Design the screw that presses a swivelling pad onto the work in a hand-tightened clamp; 8,000 a year are needed. Measure from the centre of the ball at the screw's lower end, with its head up.

- Arm's boss: 24.5 mm high, bore 13 mm, right-hand trapezoidal thread cut to 17.5 mm, pitch 5 mm, flanks at 30° to each other. The spindle is screwed in from above and must not run out at the bottom.
- Pad: a spherical seat of 6.1 mm radius for a 12 mm ball. A sprung ring above the ball's equator holds it. The pad's rim is 13.8 mm wide inside, 6 mm above the ball's centre, and must tilt 15° each way. Wound up, the rim meets the boss.
- Handle: a loose 8 mm round bar that slides across the top end.

Travel is at least 55 mm. The load is 5,000 N of thrust and 10 Nm of torque, with spatter and dust on an oiled thread.

Because the spindle enters from above, everything that leads must pass a 13 mm bore. The 12 mm ball does, so ball, thread and head can be one turned piece of C45, tempered and phosphated.

Behind the ball the neck is 9 mm, at 5,000 / 63.6 = 79 MPa. It widens on a 17 mm radius to the thread, which gives the pad's rim 16.5° of tilt before it touches.

The thread is 17 mm over a 12.6 mm root. At 5 mm pitch, 64 mm of travel takes 13 turns, and the lead angle of about 6° still holds itself above a friction of 0.10. Below the head the groove climbs out of the metal instead of ending in a relief groove. That run-out, and a 14.6 mm head wider than the bore, stop the downward travel.

An 8.3 mm cross hole, 108 mm above the ball's centre, lets the bar slide and leaves about 3 mm of head on each side.

The model, in build123d:

```python
"""Spindle, measured from the ball's centre; the head is up."""

from math import cos, radians, sqrt, tan
from build123d import *

THREAD_D, ROOT_D, PITCH, ROOT_W, FLANK = 17, 12.6, 5, 2.4, 15  # trapezoidal, right hand; cut, not rolled
SPINDLE_GROOVE = [(ROOT_D / 2 + rise, ROOT_W / 2 + rise * tan(radians(FLANK))) for rise in (0, PITCH / 2)]
THREAD_FROM, THREAD_TO = 15, 88  # the crests fade from here into the head
GROOVE_TURNS, RUN_OUT, RUN_OUT_SLOPE = 18, 1.5, 45  # the groove climbs out under the head
GROOVE_Z = 3.5  # height at which the spindle's groove crosses +x
HEAD_D, HEAD_FROM, HEAD_TO, HEAD_R = 14.6, 95, 124, 1.5
BALL_D = 12
NECK_D, NECK_R = 9, 17
NECK_Z = sqrt(BALL_D**2 - NECK_D**2) / 2
BAR_HOLE, BAR_Z = 8.3, 108


def thread_turn(flank, length=PITCH, slope=0):
    """One right-hand turn of a groove, from its flank as (radius, half width)."""
    with BuildPart() as groove:
        with BuildSketch(Plane.XZ):
            Polygon(*[(r, -w) for r, w in flank], *flank[::-1], align=None)
        sweep(path=Edge.make_helix(PITCH / cos(radians(slope)), length, ROOT_D / 2, angle=slope), is_frenet=True)
    return groove.part


neck = (NECK_D / 2, NECK_Z)
groove, run_out = thread_turn(SPINDLE_GROOVE), thread_turn(SPINDLE_GROOVE, RUN_OUT, RUN_OUT_SLOPE)
with BuildPart() as spindle:
    with BuildSketch(Plane.XZ):
        with BuildLine():
            ThreePointArc((0, -BALL_D / 2), (BALL_D / 2, 0), neck)
            RadiusArc(neck, (THREAD_D / 2, THREAD_FROM), NECK_R)
            Polyline((THREAD_D / 2, THREAD_FROM), (THREAD_D / 2, THREAD_TO), (HEAD_D / 2, HEAD_FROM))
            FilletPolyline((HEAD_D / 2, HEAD_FROM), (HEAD_D / 2, HEAD_TO), (0, HEAD_TO), radius=HEAD_R)
            Line((0, HEAD_TO), (0, -BALL_D / 2))
        make_face()
    revolve()
    for turn in range(1, GROOVE_TURNS):
        add(Pos(Z=GROOVE_Z + turn * PITCH) * groove, mode=Mode.SUBTRACT)
    add(Pos(Z=GROOVE_Z + GROOVE_TURNS * PITCH) * run_out, mode=Mode.SUBTRACT)
    with Locations(Location((0, 0, BAR_Z), (0, 90, 0))):
        Hole(BAR_HOLE / 2)

result = spindle.part
```
